The high-pressure plunger of a radial pump: three to a pump, 1,500 a year. All distances are radii from the shaft's axis.

It slides in a honed 6 mm bore that runs from 27 to 55 mm and ends flat. A 36 mm ring, carried round on a 2.5 mm eccentric, pushes it outward; a spring brings it back. The spring is 13.5 mm outside, of 1.2 mm wire, and sits round a 10.5 mm barrel against the block at 36 mm. It must not be squeezed below 12 mm.

Working pressure reaches 700 bar, and there is no room for a seal, so the fit must hold it. The ring's contact wanders up to 2.5 mm from the bore's axis. Speed is up to 3,000 rpm, in oil.

At 700 bar the oil pushes back with 70 MPa × 28.3 mm² = 1,980 N. With the contact 2.5 mm off centre, the stem bends with 4.95 Nm: 233 MPa, plus 70 MPa of compression. The worst place is the neck, so it has a 2 mm radius. 100Cr6, hardened through, serves both this and the rubbing head.

The stem is ground 0.01 mm smaller than its bore. Over the 23 mm guided at mid stroke, oil of 20 mPa·s leaks about 2 mL/min, under 1% of what the plunger delivers at 1,600 rpm.

The head is 14 mm across, to carry the spring and keep the wandering contact on its flat. At 3 mm thick, it leaves the spring 12.5 mm at full stroke. The total length is 34 mm. At the outermost point the head stands at 20.5 mm, so the tip stops 0.5 mm short of the bore's end and little oil stays trapped. The last 2 mm taper, to lead the stem in.

The model, in CadQuery:

```python
"""Small plunger. Z runs outward from the head's face, which stands 18 mm from the shaft's axis at mid stroke."""

import cadquery as cq

LAP = 0.01  # play on the diameter; the stem is ground to suit its honed bore
THROW = 2.5
RACE_D = 36
SMALL_D = 6
SMALL_END = 55
HEAD_D = 14
HEAD_T = 3
NECK_R = 2
TIP_L = 2
TIP_GAP = 0.5

d = SMALL_D - LAP
length = SMALL_END - TIP_GAP - RACE_D / 2 - THROW

result = (
    cq.Workplane("XZ")
    .moveTo(0, 0)
    .lineTo((HEAD_D - 1) / 2, 0)
    .lineTo(HEAD_D / 2, 0.5)
    .lineTo(HEAD_D / 2, HEAD_T)
    .lineTo(d / 2 + NECK_R, HEAD_T)
    .tangentArcPoint((d / 2, HEAD_T + NECK_R), relative=False)
    .lineTo(d / 2, length - TIP_L)
    .lineTo(0.8 * SMALL_D / 2, length)
    .lineTo(0, length)
    .close()
    .revolve(360, (0, 0, 0), (0, 1, 0))
)
```
